We need the plate that closes a grapple body from below and holds its two side walls square.

Datum: the body's centre; x to the right, y across. The walls are 10 mm thick, their inner faces at y ±95, and their feet run from x -175 to 175. The shells' arms swing past at y ±113. A 20 mm square keel, 170 long, lies below at x -48.

Two link bars swing through the floor's level on the right. With the shells closed, their lower edge crosses it at x -29. At assembly the bars come in from below and need room out to y ±94.

The hinges sit at x ±198, just above this level. At full grip 91 kN pushes them apart, and their pins bend and tilt the ends of the walls. The left end suffers most and must stay free to follow.

Mud and stones strike from below. 250 a year.

Most of this floor is opening, so the question is where metal must stay. It is laser-cut from 6 mm S355, 350 x 224 mm, and welded under the walls. Its edge stands 7 mm outside them as a ledge for the bead, and 1 mm inside the arms.

From x -38 to the right end a notch 190 mm wide lets the link bars in and lets them swing. The bars come within 9 mm of its end, measured along the floor. Its sides are flush with the walls' inner faces and leave 1 mm beside the bars at assembly.

The left end is cut back 90 mm over the same width, with R60 corners. A full-width end would stiffen the walls right up to the hinges and force their tilt into a short piece of seam. The large radius lets the stiffness fade out.

Between the cuts a bridge 47 mm wide joins the walls, and the keel stiffens it.

CAD program (CadQuery, mm):

```python
"""Body floor."""

import cadquery as cq

SIDE_PLAY = 1  # between eyes that share a pin
ARM_T = 10
ARM_Y = 118
BODY_HALF_W = ARM_Y - ARM_T / 2 - SIDE_PLAY
FLOOR_T, FLOOR_X, FLOOR_NOTCH_X, FLOOR_NOTCH_W = 6, 175, -38, 190
FLOOR_RELIEF_L, FLOOR_RELIEF_R = 90, 60  # the left end runs out softly, so that the walls can follow the hinge pin as it bends

# the link bars go in and swing through it
notch = (
    cq.Workplane("XY")
    .box(2 * (FLOOR_X - FLOOR_NOTCH_X), FLOOR_NOTCH_W, FLOOR_T)
    .edges("|Z")
    .fillet(6)
    .translate((FLOOR_X, 0, 0))
)
relief = (
    cq.Workplane("XY")
    .box(2 * FLOOR_RELIEF_L, FLOOR_NOTCH_W, FLOOR_T)
    .edges("|Z")
    .fillet(FLOOR_RELIEF_R)
    .translate((-FLOOR_X, 0, 0))
)

result = (
    cq.Workplane("XY")
    .box(2 * FLOOR_X, 2 * BODY_HALF_W, FLOOR_T)
    .cut(notch)
    .cut(relief)
)
```
